The end contact of a 100 A cylindrical fuse link pushes into a sprung clip. The clip wants 22.2 ±0.1 mm across, cylindrical for 11 mm or more, on a contact no longer than 16.2 mm with a plain outside.

Your part closes over a copper cup already fixed to the link. Taking the cup's end face as datum, its outside is 21.4 mm across and straight from 1.4 to 10.2 mm back. Behind that comes a ceramic tube, 20.94 mm across. In front of the datum lie 0.15 mm strip ends, which reach 10.1 mm from the axis, and a loose insulating disc, 18 mm across and 0.5 mm thick, which needs a flat seat and something to centre it. The contact's end may stand 1.4 mm in front of the datum at most.

All the current passes from your part into the cup. Arc pressure tries to push the contact off with about 440 N. We need 600,000 a year.

A plain skirt leaves friction to hold the cap and pass the current. It is copper, blanked, drawn, ironed and silver plated.

The loose cap is 22.09 mm outside and 21.29 mm in the bore, 0.11 mm under the cup, and pressing it on brings it to 22.2 mm where the cup backs it. Behind the cup it springs back by 300 / 120,000 × 21.4 = 0.05 mm, to 22.15 mm, which the clip still takes. The stretch of 0.51% takes the 0.4 mm skirt to its yield, about 300 MPa. That presses with 300 × 0.4 / 10.7 = 11 MPa on 590 mm², and at a friction of 0.2 holds 1,300 N. Heat and age may take a little over half of this, so the pull-off force must be tested. With its tolerance of ±0.05 mm, the fit is never under 0.06 mm, which takes every skirt to its yield. At a fit of 0.03 mm the skirt would stay elastic, at 120,000 × 0.03 / 21.4 = 168 MPa, and hold 740 N when new and under 370 N when aged, at least 70 N short of the arc's 440 N. The largest fit, 0.16 mm, stretches the skirt by 0.75%, which the copper bears.

The length of 14.2 mm, less a 2 mm corner, leaves 12.2 mm of cylinder for the clip. The floor is 0.5 mm thick, which puts the end 1.15 mm in front of the datum. The inside corner is 1.5 mm, three thicknesses, for drawing. It leaves 18.3 mm of flat floor, and its curve centres the disc.

The part in build123d (millimetres):

```python
"""Outer cap, its closed end on z = 0; the datum, the end face of the cup (the inner cap), is at z = 1.15."""

from build123d import *

CONTACT_D = 22.2  # +-0.1, on the finished link
FIT = 0.11  # +-0.05, over the inner cap and before plating; from 0.06 up, every skirt yields
CAP_D = CONTACT_D - FIT  # the loose cap; pressing it on stretches it to CONTACT_D
CAP_H = 14.2
CAP_R = 2
CAP_T = 0.4  # the ironed skirt
CAP_FLOOR = 0.5


def slug(d, h, r):
    """A cylinder on z = 0 with its lower edge rounded."""
    with BuildPart() as body:
        with BuildSketch():
            Circle(d / 2)
        extrude(amount=h)
        fillet(body.edges().sort_by(Axis.Z)[0], r)
    return body.part


with BuildPart() as cap:
    add(slug(CAP_D, CAP_H, CAP_R))
    with Locations((0, 0, CAP_FLOOR)):
        add(slug(CAP_D - 2 * CAP_T, CAP_H, CAP_R - CAP_FLOOR), mode=Mode.SUBTRACT)

result = cap.part
```
